Depths here run inwards from the flat rear face of a closed wind generator housing, whose rear half this is.

It holds the stator core, 172 mm across, firmly against 50 N m, with the core's end face at 27.4 mm. The rim is at 48.8 mm, against a flat gasket. A 47 x 14 mm bearing slides in it from -8 to 6 mm, with a 0.5 mm shim, 37 x 47 mm, behind it. The shaft ends there and pushes rearwards with 300 N.

Eight M6 positions lie on a 172 mm circle, 45 degrees apart, one of them at the top. Six screws come from the front past the core and end at 14 mm. At the two lower diagonal positions, mounting screws enter the rear face by 11.6 mm.

Coil ends reach 5.1 mm depth. An M16 x 1.5 cable gland with 8 mm of thread sits at 52 mm radius, to the right and 22.5 degrees above horizontal, seen from behind.

Rain, IP55; up to 210 mm across; 3,000 a year.

Nothing turns outside this end, so the hub can be closed and water has no way in along the shaft. I die cast the shell in aluminium A380, turn rim and both seats in one chucking, and powder coat it.

The core seat is 171.9 mm, 0.1 mm tight. Warmed by 60 K, the shell grows about 0.23 mm and the core drops in. The core's end lands on the inner bosses.

The bearing seat is blind, with its floor at -8.5 mm, right behind the shim. Thrust bears on a ring of about 650 mm²: 0.5 MPa.

The six shell threads are tapped from inside, starting at 26.9 mm, so the screws engage by 12.9 mm. The drill stops at 9.9 mm. A 5 mm dimple outside cores the boss and leaves a 4.9 mm closed wall.

The face is 3.5 mm thick, too thin for the gland, so a 4.5 mm pad brings its thread to 8 mm. The gland's hole passes between two of the eight inner ribs.

The part in build123d (millimetres):

```python
"""Rear shell. z runs inwards from the flat rear face; seen from behind, x points right and y down."""

import math
from functools import cache
from build123d import *

BODY_L, SEAM = 100, 2.4
SHELL_L = (BODY_L - SEAM) / 2
SHELL_D, BOSS_D = 181, 17  # at the rim
BOSSES, BOSS_CIRCLE = 8, 172
BOSS_ANGLES = [i * 360 / BOSSES for i in range(BOSSES)]
FOOT_ANGLES = (45, 135)  # the two lower bosses, clockwise from +x
SCREW_ANGLES = [a for a in BOSS_ANGLES if a not in FOOT_ANGLES]
SINK_D = 12.5
BLIND_TAP, BLIND_DRILL, DIMPLE_DEPTH = 15, 17, 5  # the rear shell's blind threads for the shell screws, and the dimples that core out their bosses
FOOT_TAP, FOOT_DRILL, FOOT_FLOOR = 14, 16, 21  # the blind holes in the lower bosses and the wall behind them
HUB_H, HUB_TOP_D, HUB_FOOT_D = 12, 60, 72
HUB_ROUND = 3
HUB_BLEND = 4
DRAFT_OUT, DRAFT_IN, DRAFT_PIN = 0.75, 1.5, 2
STOCK, BLEND, EDGE_ROUND = 0.5, 1.5, 0.6
WALL, HUB_WEB, WEB_D = 3.5, 3, 37
INNER_BOSS_D, CHANNEL_D, PILOT_D = 15, 9, 4.6
NECK_D, NECK_Z = 57, 12  # bearing neck inside the shell
HOLLOW_Z, HOLLOW_FLOOR_D, HOLLOW_D = -3, 63, 69  # between neck and hub
RIB_T, RIB_END_R, RIB_END_H, RIB_SLOPE, RIB_BLEND = 3.5, 56, 2, 8, 0.8
SCREW_D = 6
TAP_DRILL_D = 5
GLAND_D, GLAND_PITCH = 16, 1.5  # EN 62444 M16 x 1.5
GLAND_R, GLAND_ANGLE, PAD_D, PAD_H = 52, 202.5, 21, 4.5  # the gland stands on a pad of the rear face
BEARING_D = 47
SEAT_FLOOR_Z = -HUB_H + HUB_WEB + STOCK
STATOR_D = 172
STATOR_GRIP = 0.1
LAND_L = 45.2
LEDGE_Z = (BODY_L - LAND_L) / 2
CHANNEL_Z = LEDGE_Z - STOCK
LEAD_IN = 0.5
RELIEF = 0.4
UP = (Align.CENTER, Align.CENTER, Align.MIN)


def tan(degrees):
    return math.tan(math.radians(degrees))


def polar(r, degrees):
    return r * math.cos(math.radians(degrees)), r * math.sin(math.radians(degrees))


def bosses(angles):
    return [polar(BOSS_CIRCLE / 2, angle) for angle in angles]


def drafted(d, z, length, draft=DRAFT_PIN, mode=Mode.ADD):
    """A round of diameter d at height z that narrows by the draft over a length, upward or downward."""
    radii = d / 2, d / 2 - abs(length) * tan(draft)
    with Locations((0, 0, min(z, z + length))):
        Cone(*(radii if length > 0 else radii[::-1]), abs(length), align=UP, mode=mode)


def edges_at(part, z):
    return part.edges().filter_by(lambda e: all(abs((e @ t).Z - z) < 0.001 for t in (0, 0.5, 1)))


@cache
def shell_outside(sink_depth):
    """The outer form of both shells as cast: drum, rim bosses with their recesses, and hub."""
    with BuildPart() as outside:
        with BuildSketch(Plane.XY.offset(SHELL_L + STOCK)) as rim:
            Circle(SHELL_D / 2)
            with PolarLocations(BOSS_CIRCLE / 2, BOSSES):
                Circle(BOSS_D / 2)
            fillet([v for v in rim.vertices() if abs(Vector(v).length - SHELL_D / 2) < 0.01], BLEND)
        extrude(amount=-SHELL_L - STOCK, taper=DRAFT_OUT)
        fillet(edges_at(outside, 0), EDGE_ROUND)
        with BuildSketch(Plane.XZ) as hub:
            Polygon((0, -HUB_H), (HUB_TOP_D / 2, -HUB_H), (HUB_FOOT_D / 2, 0), (HUB_FOOT_D, 0), (HUB_FOOT_D, 1), (0, 1), align=None)
            fillet(hub.vertices().filter_by(lambda v: v.X == HUB_TOP_D / 2), HUB_ROUND)
            fillet(hub.vertices().filter_by(lambda v: v.X == HUB_FOOT_D / 2), HUB_BLEND)
        revolve(axis=Axis.Z)
        with Locations(*bosses(SCREW_ANGLES)):
            drafted(SINK_D, 0, sink_depth, mode=Mode.SUBTRACT)
        fillet(edges_at(outside, sink_depth), 0.5)
        with Locations(*bosses(FOOT_ANGLES)):
            drafted(PILOT_D, 0, FOOT_DRILL, mode=Mode.SUBTRACT)
    return outside.part


@cache
def shell_room(pilot_l):
    """The hollow of both shells as cast, between wall, bosses, ribs and bearing neck."""
    ledge = LEDGE_Z + STOCK
    wall_d = STATOR_D - 2 * STOCK - 2 * (SHELL_L - LEDGE_Z) * tan(DRAFT_OUT)
    with BuildPart() as room:
        with BuildSketch(Plane.XY.offset(ledge)) as floor:
            Circle(wall_d / 2)
            with PolarLocations(BOSS_CIRCLE / 2, BOSSES):
                Circle(INNER_BOSS_D / 2, mode=Mode.SUBTRACT)
            fillet([v for v in floor.vertices() if abs(Vector(v).length - wall_d / 2) < 0.01], 2 * BLEND)
        extrude(amount=WALL - ledge, taper=DRAFT_IN)
        fillet(edges_at(room, WALL), BLEND)
        drafted(STATOR_D - 2 * STOCK, SHELL_L + STOCK, LEDGE_Z - SHELL_L, DRAFT_OUT)
        with Locations(*bosses(SCREW_ANGLES)):  # the screws pass the stator in half-open channels
            drafted(CHANNEL_D, SHELL_L + STOCK, CHANNEL_Z - SHELL_L - STOCK)
            drafted(PILOT_D, CHANNEL_Z, -pilot_l)
        with Locations(*bosses(FOOT_ANGLES)):  # here the channels only core out the bosses
            drafted(CHANNEL_D, SHELL_L + STOCK, FOOT_FLOOR - SHELL_L - STOCK)
        with BuildSketch(Plane.XZ):  # hollow under the hub's cone
            Polygon((0, HOLLOW_Z), (HOLLOW_FLOOR_D / 2, HOLLOW_Z), (HOLLOW_D / 2, WALL), (0, WALL), align=None)
        revolve(axis=Axis.Z)
        drafted(NECK_D, HOLLOW_Z, NECK_Z - HOLLOW_Z, mode=Mode.SUBTRACT)
        fillet(edges_at(room, HOLLOW_Z), BLEND)
        fillet(edges_at(room, WALL).sort_by(SortBy.LENGTH)[-1], 2 * BLEND)
        with BuildPart(mode=Mode.PRIVATE) as rib:
            with BuildSketch(Plane.XY.offset(HOLLOW_Z - 1)):
                SlotCenterPoint(((NECK_D / 2 - WALL + RIB_END_R) / 2, 0), (RIB_END_R, 0), RIB_T)
            extrude(amount=NECK_Z - HOLLOW_Z, taper=DRAFT_PIN)
            split(bisect_by=Plane((RIB_END_R, 0, WALL + RIB_END_H), z_dir=(-tan(RIB_SLOPE), 0, -1)))
        with PolarLocations(0, BOSSES):
            add(rib.part, mode=Mode.SUBTRACT)
        fillet(room.edges(Select.NEW), RIB_BLEND)
        drafted(BEARING_D - STOCK, NECK_Z, SEAT_FLOOR_Z + STOCK - NECK_Z, DRAFT_IN)
        drafted(WEB_D, SEAT_FLOOR_Z + STOCK, -2 * STOCK, 30)
    return room.part


GLAND_AT = polar(GLAND_R, 180 - GLAND_ANGLE)  # seen from the rear


@cache
def rear_outside():
    """Closed hub, closed bosses and a pad for the gland"""
    with BuildPart() as outside:
        add(shell_outside(DIMPLE_DEPTH))
        with Locations(GLAND_AT):
            drafted(PAD_D + 2 * PAD_H * tan(10), 0, -PAD_H, 10)
        fillet(edges_at(outside, 0).sort_by_distance((*GLAND_AT, 0))[0], BLEND)
    return outside.part


@cache
def rear_casting():
    with BuildPart() as casting:
        add(rear_outside())
        add(shell_room(BLIND_TAP), mode=Mode.SUBTRACT)
        with Locations(GLAND_AT):
            drafted(GLAND_D - GLAND_PITCH - STOCK, WALL, -WALL - PAD_H, mode=Mode.SUBTRACT)
    return casting.part


def seat_profile(d, mouth, floor, relief=0):
    """(r, z) of a bored seat from its lead-in down to its floor, where a relief may clear a sharp edge."""
    r = d / 2
    corner = [(r, floor + 8 * relief), (r + relief, floor + 4 * relief), (r + relief, floor)] if relief else [(r, floor)]
    return [(r + LEAD_IN, mouth), (r, mouth - LEAD_IN), *corner]


REAR_SEATS = seat_profile(STATOR_D - STATOR_GRIP, SHELL_L, LEDGE_Z, RELIEF), seat_profile(BEARING_D, NECK_Z, SEAT_FLOOR_Z, RELIEF)


def machined(casting, seats):
    """Rim, stator seat and bearing seat, cut in one chucking; then the threads for the bracket."""
    with BuildPart() as shell:
        add(casting)
        split(bisect_by=Plane.XY.offset(SHELL_L), keep=Keep.BOTTOM)
        for seat in seats:
            with BuildSketch(Plane.XZ):
                Polygon((0, seat[-1][1]), *seat[::-1], (0, seat[0][1]), align=None)
            revolve(axis=Axis.Z, mode=Mode.SUBTRACT)
        with Locations(*bosses(FOOT_ANGLES)):  # tapped blind, so that no water passes the bracket screws
            Hole(SCREW_D / 2, FOOT_TAP)
            Hole(TAP_DRILL_D / 2, FOOT_DRILL)
    return shell.part


with BuildPart() as shell:
    add(machined(rear_casting(), REAR_SEATS))
    with Locations(*[(*boss, CHANNEL_Z) for boss in bosses(SCREW_ANGLES)]):  # tapped blind from the inside
        Hole(SCREW_D / 2, BLIND_TAP)
        Hole(TAP_DRILL_D / 2, BLIND_DRILL)
    with Locations(GLAND_AT):
        Hole(GLAND_D / 2, SHELL_L)

result = shell.part
```
